To hang level in water, a flooded pool robot needs 2.7 N or more of lift in its bow, above the front brush.

Datum: top of the tub's shelf, midway between two posts; y rearward, z up; mm.
- Posts at x = ±60, 9 across at the foot, tapering by 0.7° a side, 25 high.
- The shelf is flat ahead of y = -1, and falls away behind that.
- Two screw bosses stand on the shelf at x = ±10, y = -16, 9 across and 10 high.
- The front wall stands at y = -21 by the shelf, and leans back to y = -10 at z = 47.
- Behind, the motor box begins at y = 30. A lamp lead crosses at z = 48.6.
- The side walls are at least 120 from the middle behind y = 0, and round inward ahead of that, to 108 at the front.
- It is placed from above before the shell goes on, and may not drift or rattle afterwards.
- Pool water to 40 °C, 3 m deep.
- Yearly need: 10,000.

2.7 N is 275 g of net lift. Closed-cell foam of 0.11 g/cm³ gives 0.89 g for each cm³, so at least 310 cm³ are needed. The bow is wide but shallow, and the block takes that shape: 212 x 37 mm and 47.4 mm high. It displaces about 348 cm³ and lifts with 3.0 N.

Its foot reaches from y = -10 to 27. The front passes the screw bosses by 1.5 mm and stays clear of the leaning wall up to the top, and the rear leaves about 4 mm to the motor box. The flat top ends just below the lamp lead. The overhang behind the shelf does no harm, as the block pushes up and not down.

Two holes, 0.3 mm under the posts' size and 27 mm deep, grip the posts, so it goes on by hand and does not rattle.

The foam expands in an open cavity under a flat core plate. That asks for one flat face, the foot, and for sides that taper by 1.5° from it. The 13 mm corners let the foam fill the mould.

The model, in CadQuery:

```python
"""Bow buoyancy block. A foam block on two posts of the tub's shelf, shut in by the shell's sloping front.

It is drawn in its place in the robot: the brief's datum lies at (0, -184, 87.6)."""

import math
import cadquery as cq

DRAFT = 0.7
FRONT_Y = -165
FRONT_R = 70
REAR_R = 38
MODULE = 2.25
RING_TEETH = 48
BRUSH_TEETH = 13
BRUSH_ANGLE = 180 + math.degrees(math.asin((FRONT_R - REAR_R) / (MODULE * (RING_TEETH - BRUSH_TEETH) / 2)))  # both brushes' axes are level


def about_axle(radius, angle):
    return FRONT_Y + radius * math.cos(math.radians(angle)), FRONT_R + radius * math.sin(math.radians(angle))


BRUSH = about_axle(MODULE * (RING_TEETH - BRUSH_TEETH) / 2, BRUSH_ANGLE)
SHELF = 46
TUB_WALL = 3.6
BUOY_POST_D = 9
BOW_BUOY, BOW_BUOY_Z, BOW_POSTS = (106, -194, -157), (BRUSH[1] + SHELF + TUB_WALL, 135), [(s * 60, -184) for s in (1, -1)]


def tan(degrees):
    return math.tan(math.radians(degrees))


def peg(length, d, draft=DRAFT):
    """A boss or core pin, d across where it starts, that narrows along its way."""
    return cq.Solid.makeCone(d / 2, d / 2 - length * tan(draft), length)


def ring(half, y0, y1, r, off=0.0):
    return cq.Sketch().rect(2 * (half + off), y1 - y0 + 2 * off).vertices().fillet(r + off)


def tray(z0, z1, half, y0, y1, r, draft=DRAFT):
    """A rounded box of the given plan at z0 that narrows toward z1."""
    height = z1 - z0
    top = ring(half, y0, y1, r, -height * tan(draft)).moved(cq.Location(cq.Vector(0, 0, height)))
    return (
        cq.Workplane("XY", origin=(0, (y0 + y1) / 2, z0))
        .placeSketch(ring(half, y0, y1, r), top)
        .loft(ruled=True)
    )


posts = (
    cq.Workplane("XY", origin=(0, 0, BOW_BUOY_Z[0] - 1))
    .pushPoints(BOW_POSTS)
    .eachpoint(lambda loc: peg(28, BUOY_POST_D - 0.3).moved(loc), useLocalCoordinates=True)
)
buoy = tray(*BOW_BUOY_Z, *BOW_BUOY, 13, draft=1.5).cut(posts)

result = buoy
```
